- Carries one leg of a travelling portal on four posts, together with the leg's travel drive.
- Datum: midway between the four posts; +x points out of the machine, y along the track.
- Posts: tops 65 x 200, centred at (±490, ±380).
- Leg foot: 740 square, centred, about 28 kN; braking tips it with 15 kN m.
- Drive: plate 190 x 240 on top, pinion axis at x = -494, y = 0. A pinion 102 across hangs below, meshes with a rack on its +x side, and must come out without lifting the portal.
- Also on top: a grease pump at (485, -270) and a chain's tow bracket near (525, ±92).
- Lines pass down at (540, 0).
- Limits: an energy chain passes at x = 593 and has 3 mm of play to each side, buffers end at y = ±580, and the track cover lies 20 below the posts' tops.
- The opposite track needs the mirror image.
- 80 a year.

A flat plate does the whole job. It is S235, 1,170 x 1,040 x 30, plasma cut, then drilled and tapped. All threads go right through, so the same plate turned over is the mirror image for the other track.

The drive decides the main cut-out. A slot 130 wide runs from the inner edge to the pinion's axis, so the drive slides out sideways with its pinion on.

Half the leg's load, 14 kN, acts 165 mm from the posts' line. Beside the slot 910 mm of width is left, so the stress is 2.3 kN m / 136,500 mm³ = 17 MPa. Braking adds 11.5 kN on half that width, another 28 MPa.

Eight M16 screws go down into the posts. Twelve M20 threads take the leg, and four M12 the drive's plate. A 50 mm hole passes the lines.

The outer edge lies at x = 580, 10 mm nearer the datum than the inner one. At x = 590 it would lie 3 mm from the chain, which has just as much play between its guides, so the two could rub. The edge at 580 leaves 13 mm to the chain, or 10 mm at the end of its play, and 15 mm of plate beside the lines' hole. The gap is still to be checked on the first build. The datum stays midway between the posts, so the plate's own middle lies at x = -5.

The part in build123d (millimetres):

```python
"""Deck. Turned over, it serves the other track."""

import math
from collections import namedtuple
from build123d import *

SECTION_L, SECTIONS = 7000, 3
CAP_T = 10
TRACK_L = SECTIONS * SECTION_L + 2 * CAP_T
JOINT_T = 15
END_STOP_T = 30
TROUGH_SCREW_Y = 700
CHAIN_PITCH = 77.5
CHAIN_STUB = 3
CHAIN_ANCHOR = 70
CHAIN_LINKS = {"Track": 120, "Beam": 35}
CHAIN_DRIVER = 40
PINION_TEETH = 30
TOOTH_PITCH = 10
PINION_R = PINION_TEETH * TOOTH_PITCH / (2 * math.pi)
RACK_X = -446
BLOCK_Y = 380
POST_L = 200
POST_X = 490
POST_BOLT_Y = 40
BUFFER_L = 100
BUMPER = BLOCK_Y + POST_L / 2 + BUFFER_L
DECK_W = 1170
DECK_X = -5  # the plate's own middle, as its outer edge keeps clear of the energy chain
DECK_L = 1040
DECK_T = 30
MOTOR_PLATE_HOLES = (140, 190)
DRIVE_SLOT = 130
TOW_BRACKET_W = 70
TOW_BOLT_X = 525
PUMP_AT = (485, -270)
PUMP_HOLES = 110
LEG_BOLT_OUT = 325
LEG_BOLT_IN = 110
CABLE_WAY = 50
Thread = namedtuple("Thread", "pitch clear head key")
ISO = {3: Thread(0.5, 3.4, 5.5, 2.5), 4: Thread(0.7, 4.5, 7, 3), 5: Thread(0.8, 5.5, 8.5, 4), 6: Thread(1, 6.6, 10, 5), 8: Thread(1.25, 9, 13, 6),
       10: Thread(1.5, 11, 16, 8), 12: Thread(1.75, 13.5, 18, 10), 16: Thread(2, 17.5, 24, 14), 20: Thread(2.5, 22, 30, 17)}
EDGE_BREAK = 0.3  # on the open cut edges, as the deck is too large to tumble; 0 leaves them as cut
WAYS = {"+X": Vector(1, 0, 0), "-X": Vector(-1, 0, 0), "+Y": Vector(0, 1, 0), "-Y": Vector(0, -1, 0), "+Z": Vector(0, 0, 1), "-Z": Vector(0, 0, -1)}
MIDDLE = (0, 0)
CUT = Mode.SUBTRACT
DRILL_POINT = math.tan(math.radians(31))
Bore = namedtuple("Bore", "side level at d depth kind fine", defaults=(0,))


def point(side, level, at):
    a, b = at
    return Vector(*{"X": (level, a, b), "Y": (a, level, b), "Z": (a, b, level)}[side[-1]])


def facing(side, level, at=MIDDLE):
    return Plane(point(side, level, at), x_dir=WAYS["+Y" if side[-1] == "X" else "+X"], z_dir=WAYS[side])


def corners(w, h, at=MIDDLE):
    return [(at[0] + i * w / 2, at[1] + j * h / 2) for i in (-1, 1) for j in (-1, 1)]


def row(count, pitch):
    return [(k - (count - 1) / 2) * pitch for k in range(count)]


def bores(kind, side, level, spots, d, depth):
    return [Bore(side, level, at, d, depth, kind) for at in spots]


def tapped_through(side, level, spots, m, t):
    return bores("tap", side, level, spots, m, t + 2.5 * ISO[m].pitch)


def clear(side, level, spots, m, t):
    return bores("drill", side, level, spots, ISO[m].clear, t + 1)


def pitch_of(hole):
    return hole.fine or ISO[hole.d].pitch


def drilled(hole):
    """The drill's diameter, and how deep its full diameter goes."""
    if hole.kind == "tap":
        return round((hole.d - pitch_of(hole)) * 20) / 20, hole.depth + 2 * pitch_of(hole)
    return (hole.d - 0.25, hole.depth + 1) if hole.kind == "ream" else (hole.d, hole.depth)


def drill(holes):
    """Drilled, tapped, reamed and flat-bottomed ("sink") holes. Threads stand at their major diameter."""
    tools = []
    for h in holes:
        d, end = drilled(h)
        below = [(d / 2, -h.depth), (d / 2, -end)] if d < h.d else []
        outline = [(0, 0), (h.d / 2, 0), (h.d / 2, -h.depth), *below, (0, -end - (d / 2 * DRILL_POINT if h.kind != "sink" else 0))]
        section = Face(Wire.make_polygon([(x, 0, z) for x, z in outline]))
        tools.append(Solid.revolve(section, 360, Axis.Z).moved(facing(h.side, h.level, h.at).location))
    add(tools, mode=CUT)


def break_edges(part, t, size):
    """Chamfers both sides of a sheet's cut faces, which are narrower than its others."""
    if size:
        narrow = {f: 2 * f.area / sum(e.length for e in f.edges()) < t for f in part.faces()}
        cut, sides = ({e for f in narrow if narrow[f] == is_cut for e in f.edges()} for is_cut in (True, False))
        chamfer([e for e in part.edges() if e in cut and e in sides], size)


def chain_end(where):
    """How far from its anchor's middle the upper run ends, with the chain run out to the near end of its stroke."""
    return CHAIN_ANCHOR / 2 + (CHAIN_LINKS[where] - CHAIN_STUB) * CHAIN_PITCH


END_MARGIN = CAP_T + JOINT_T + END_STOP_T + BUMPER  # from a track's end to a carriage whose buffers touch the stops
DRIVER_Y = TRACK_L / 2 - TROUGH_SCREW_Y - chain_end("Track") - END_MARGIN + CHAIN_DRIVER / 2
TOW_BRACKET_BOLTS = [(TOW_BOLT_X, y) for y in row(2, TOW_BRACKET_W / 2)]
POST_BOLTS = [(POST_X, -POST_BOLT_Y), (POST_X, POST_BOLT_Y)]
DECK_BOLTS = [(i * x, j * BLOCK_Y + y) for i in (-1, 1) for j in (-1, 1) for x, y in POST_BOLTS]
LEG_BOLT_ROW = [(LEG_BOLT_OUT, y) for y in (-LEG_BOLT_IN, LEG_BOLT_IN, LEG_BOLT_OUT)]
LEG_BOLTS = [at for x, y in LEG_BOLT_ROW for at in ((x, y), (-y, x), (-x, -y), (y, -x))]
PINION_X = RACK_X - PINION_R
PUMP_SCREWS = [(PUMP_AT[0] + x, PUMP_AT[1]) for x in row(2, PUMP_HOLES)]
DECK_CABLE_AT = (540, 0)
DECK_HOLES = (clear("+Z", DECK_T, DECK_BOLTS, 16, DECK_T) + tapped_through("+Z", DECK_T, LEG_BOLTS, 20, DECK_T)
              + tapped_through("+Z", DECK_T, corners(*MOTOR_PLATE_HOLES, (PINION_X, 0)), 12, DECK_T) + tapped_through("+Z", DECK_T, PUMP_SCREWS, 8, DECK_T)
              + tapped_through("+Z", DECK_T, [(x, j * DRIVER_Y + y) for j in (-1, 1) for x, y in TOW_BRACKET_BOLTS], 10, DECK_T))
edge = EDGE_BREAK

with BuildPart() as part:
    with BuildSketch():
        with Locations((DECK_X, 0)):
            RectangleRounded(DECK_W, DECK_L, 20)
        with Locations((PINION_X - DECK_W / 4, 0)):
            SlotCenterToCenter(DECK_W / 2, DRIVE_SLOT, mode=CUT)
        with Locations(DECK_CABLE_AT):
            Circle(CABLE_WAY / 2, mode=CUT)
    extrude(amount=DECK_T)
    break_edges(part, DECK_T, edge)
    drill(DECK_HOLES)

result = part.part
```
